This plate is the lower half of a clamp that holds the four 4 mm arms of a small racing quadcopter. Positions count from the craft's centre, with y toward the nose.

- Four arm bolts, M3, on a 44 mm square. They come from above, and nobody can hold a nut underneath.
- Four M3 stack screws on a 30.5 mm square and four M2 on a 20 mm square, from below.
- The arms run at 45 degrees. At full thrust each root's end, 4 mm from the centre, presses down with 12 N × 74 mm / 27 mm ≈ 33 N.
- A battery strap passes on both sides between the arms, at x beyond ±17.75.
- At the tail, connector joints are soldered from below. Seen from below, their solder cups reach x ±5.9 and lie behind y −17.2; keep 2.5 mm clear. The connector's shell begins at y −22 and reaches x ±7.9.
- A connector holder, 31.6 mm wide, begins at y −25.7. Foot screw heads, 5.7 mm across, sit at (±12, 31).
- Outdoor use; 500 a year at low cost.

The plate must spread clamp force and stay light, so I rout it from 2 mm phenolic laminate. With 33 N at each root, two stack screws on each side hold the middle: 66 × (15.25 − 2.8) ≈ 820 N mm on a section 23.5 mm wide, or about 52 MPa. That is acceptable and ignores the help of the clamping.

The outline is four lobes along the arms, because only there is anything to clamp. Between them the waist narrows to 35.5 mm for the strap.

The arm bolts need captive threads, so their holes are 4.2 mm, for broaching nuts pressed in from below. Each lobe reaches about 5 mm past the nut's centre, so that pressing doesn't break out the edge. The other holes are plain clearance, 3.2 and 2.2 mm.

At the tail a bay 17.6 mm wide runs in to y −14.2. It leaves at least 2.5 mm round the joints and 0.9 mm beside the shell, and lets the soldering iron in. The plate's tail edge beside it stops at y −25.5, just ahead of the connector holder.

The model, in FreeCAD:

```python
"""Bottom plate."""

import math

import FreeCAD as App
import Part
from FreeCAD import Vector

M3_CLEAR = 3.2
M2_CLEAR = 2.2
PRESS_NUT_HOLE = 4.2
PLATE_T = 2
BOLT_SQUARE = 44
STACK_SQUARE = 30.5  # standard flight controller stack, M3
SMALL_STACK_SQUARE = 20  # standard small stack, M2
HEEL_GAP = 17.6  # width of the bay at the tail
BAY = (HEEL_GAP / 2, 14.2, 4)  # corner (x, y, radius) of the bay that keeps the plate 2.5 from the connector's joints
WAIST_W, PLATE_END = 35.5, 25.5
NOTCH_TIP = (0, 9.3, 1.1)
NOTCH_SIDE = [(9.4, PLATE_END, 0.8), (7, 16.3, 15)]
LOBE = [(WAIST_W / 2, 8.4, 1.5), (29.4, 20, 0.5), (23.9, PLATE_END, 10)]
NUT_LOBE = [LOBE[0], (30.2, 20.8, 0.5), (24, 27, 5), (18, 27, 2), (16.5, PLATE_END, 2)]  # 5 from each press nut to the edge
TAIL_BAY = [(BAY[0], PLATE_END, 0.8), BAY]  # the bottom plate's, through which the connector is soldered


def rounded(corners):
    """A face inside the corners (x, y, radius)."""
    points = [Vector(x, y, 0) for x, y, _ in corners]
    arcs = []
    for i, (_, _, radius) in enumerate(corners):
        corner = points[i]
        back = (points[i - 1] - corner).normalize()
        ahead = (points[(i + 1) % len(points)] - corner).normalize()
        half = back.getAngle(ahead) / 2
        reach = radius / math.tan(half)
        middle = (back + ahead).normalize() * (radius / math.sin(half) - radius)
        arcs.append((corner + back * reach, corner + middle, corner + ahead * reach))
    edges = []
    for i, (start, middle, end) in enumerate(arcs):
        edges.append(Part.Arc(start, middle, end).toShape())
        edges.append(Part.LineSegment(end, arcs[(i + 1) % len(arcs)][0]).toShape())
    return Part.Face(Part.Wire(edges))


def mirrored(corners, sx, sy):
    """The corners in another quarter, still running the same way round."""
    return [(sx * x, sy * y, r) for x, y, r in corners][::sx * sy]


def square(side):
    return [(sx * side / 2, sy * side / 2) for sx, sy in ((1, 1), (-1, 1), (-1, -1), (1, -1))]


def centre_outline(lobe, tail):
    """Four lobes along the arms, a notch at the nose, and the given cut at the tail."""
    front, rear = lobe + NOTCH_SIDE, lobe + tail
    return [*front, NOTCH_TIP, *mirrored(front, -1, 1), *mirrored(rear, -1, -1), *mirrored(rear, 1, -1)]


plate = rounded(centre_outline(NUT_LOBE, TAIL_BAY)).extrude(Vector(0, 0, PLATE_T))
for side, d in ((BOLT_SQUARE, PRESS_NUT_HOLE), (STACK_SQUARE, M3_CLEAR), (SMALL_STACK_SQUARE, M2_CLEAR)):
    for x, y in square(side):
        plate = plate.cut(Part.makeCylinder(d / 2, PLATE_T + 2, Vector(x, y, -1)))

result = plate
Part.show(result)
```
